Inside the hollow steel tiller of a walk-behind machine, a gas spring of 750 N hangs on an M8 cross screw. The tiller's two side plates stand 61 mm apart inside and have 8.2 mm holes for that screw. The spring's eye is 8 mm thick and 16 mm across, and must stay in the middle while it turns on the screw as the tiller folds. Design the piece that fills the space on each side of the eye; with two per machine that makes 300 a year. It can't be loose, because nobody can reach in to hold it when the screw goes through.

The eye loads the screw in the middle of a 61 mm span: 750 × 61 / 4 = 11.4 N m. On an M8 thread's 6.5 mm core that is about 420 MPa. The sleeves don't relieve it: the screw bends by only 0.2 mm, and has 0.4 mm of room left in a centred sleeve. So the screw must be of class 10.9, which yields at about 900 MPa, and its lock nut is run up only snug, or it would draw the side plates in and pinch the eye. What a sleeve on each side does is keep the eye centred.

Each sleeve is 26.2 mm long. Two of them leave 8.6 mm for the 8 mm eye, so it turns with 0.3 mm free on either side.

I saw them from S235 precision tube, 14 mm outside and 9 mm inside, and weld one to each side plate before the tiller is closed. The bore is 0.8 mm larger than the plate's hole, so a sleeve welded slightly off centre still lets the screw pass. The ends are plain saw cuts.

The part in CadQuery (millimetres):

```python
"""Tiller boss."""

import cadquery as cq

PANEL = 3
CLEAR = {4: 4.5, 5: 5.5, 6: 6.6, 8: 9, 10: 11, 12: 13.5}  # clearance holes
TILLER_W = 67
STRUT_BOSS_D = 14
STRUT_GAP = 8.6

bore = CLEAR[8]
outside = STRUT_BOSS_D
thickness = TILLER_W / 2 - PANEL - STRUT_GAP / 2

washer = cq.Workplane("XY").circle(outside / 2).circle(bore / 2).extrude(thickness)

result = washer
```
